A mesh filter bag in a pool cleaner needs a rigid mouth that the owner can lift out by hand. Its seat is a level opening of 176 x 67 mm, rounded at the corners; heights count from the seat's top. Four spring catches at 58 mm to each side of the middle hold it down, starting 2.5 mm above the seat and reaching in to 33.7 mm from the long centre line. The bag closes round it with an elastic hem 4 mm wide and 1 mm thick. Water rises through it past a flap on a 3 mm rod, 17 mm off the centre line and 16.5 mm below the seat, which swings 60° open and must find a stop at both ends. A clogged bag can pull it upward with 0.05 bar. The water is chlorinated.

Suction sets the load: 0.005 N/mm² over 176 x 67 mm lifts the frame with 59 N, about 15 N at each catch. A 2.5 mm flange of 180 x 71 mm lies under the catches, which overlap its edge by 1.8 mm.

Below the flange a thin rim enters the opening with 0.3 mm of play. It centres the frame and lengthens the path for leaks.

The bag needs no clips. Its hem stretches over a bead, 1 mm high, that runs all round the upper wall, and draws in beneath it; 7 mm between flange and bead leaves room for the 4 mm hem.

The box reaches 22 mm below the seat. Its 2 mm floor has an opening of 144 x 24 mm, and the floor round it stops the flap both shut and open. Holes in the end walls hold the rod. ASA is stiff enough and moulds in one shot, with side slides for bead and holes.

The part in CadQuery (millimetres):

```python
"""Bag frame. The seat's top lies at z = 108."""

import math
import cadquery as cq

wall = 2.5
seat_half_x, seat_half_y, seat_z = 90, 36, 108
flap_pin_d = 3
frame_half_x, frame_half_y, frame_corner, frame_floor_z, frame_top_z = 83.5, 29.5, 2.5, 86, 120
inlet_half_x = 72
inlet_half_y = 12
inlet_pin_y = 17
inlet_pin_z = 91.5
bead_z = 117.6
bead_height = 1


def tan(angle):
    return math.tan(math.radians(angle))


def oblong(half_x, half_y, z, radius):
    """A level rectangle with round corners."""
    sketch = cq.Sketch().rect(2 * half_x, 2 * half_y).vertices().fillet(radius).reset()
    return sketch.moved(cq.Location((0, 0, z)))


def plate(half_x, half_y, z, height, radius):
    """A straight-sided block with round corners."""
    return cq.Workplane("XY").placeSketch(oblong(half_x, half_y, z, radius)).extrude(height)


def slab(half_x, half_y, z0, z1, slope, radius):
    """A block or pocket, full size at z0 and narrowing toward z1."""
    less = abs(z1 - z0) * tan(slope)
    return (
        cq.Workplane("XY")
        .placeSketch(
            oblong(half_x, half_y, z0, radius),
            oblong(half_x - less, half_y - less, z1, radius - less),
        )
        .loft(ruled=True)
    )


frame = plate(seat_half_x, seat_half_y - 0.5, seat_z, wall, 5)
frame = frame.union(plate(frame_half_x, frame_half_y, seat_z + wall, bead_z - seat_z - wall, frame_corner))
frame = frame.union(slab(frame_half_x, frame_half_y, seat_z, frame_floor_z, 0.5, frame_corner))

lip = plate(seat_half_x - 2.3, seat_half_y - wall - 0.3, seat_z, -3, 3).cut(
    plate(seat_half_x - 3.8, seat_half_y - wall - 1.8, seat_z, -3, 1.5)
)
frame = frame.union(lip)

bead = [(bead_z - 0.1, -0.5), (bead_z, bead_height), (bead_z + 0.6, bead_height), (frame_top_z, -0.2)]
frame = frame.union(
    cq.Workplane("XY")
    .placeSketch(*[oblong(frame_half_x + out, frame_half_y + out, z, frame_corner + out) for z, out in bead])
    .loft(ruled=True)
)

frame = frame.cut(slab(frame_half_x - 2.2, frame_half_y - 2.2, frame_top_z + 1, frame_floor_z + 2, 0.5, 1))
frame = frame.cut(plate(inlet_half_x, inlet_half_y, frame_floor_z, 3, 4))

pin_holes = (
    cq.Workplane("YZ")
    .center(inlet_pin_y, inlet_pin_z)
    .circle((flap_pin_d - 0.03) / 2)
    .extrude(frame_half_x + 1, both=True)
)
frame = frame.cut(pin_holes)

result = frame
```
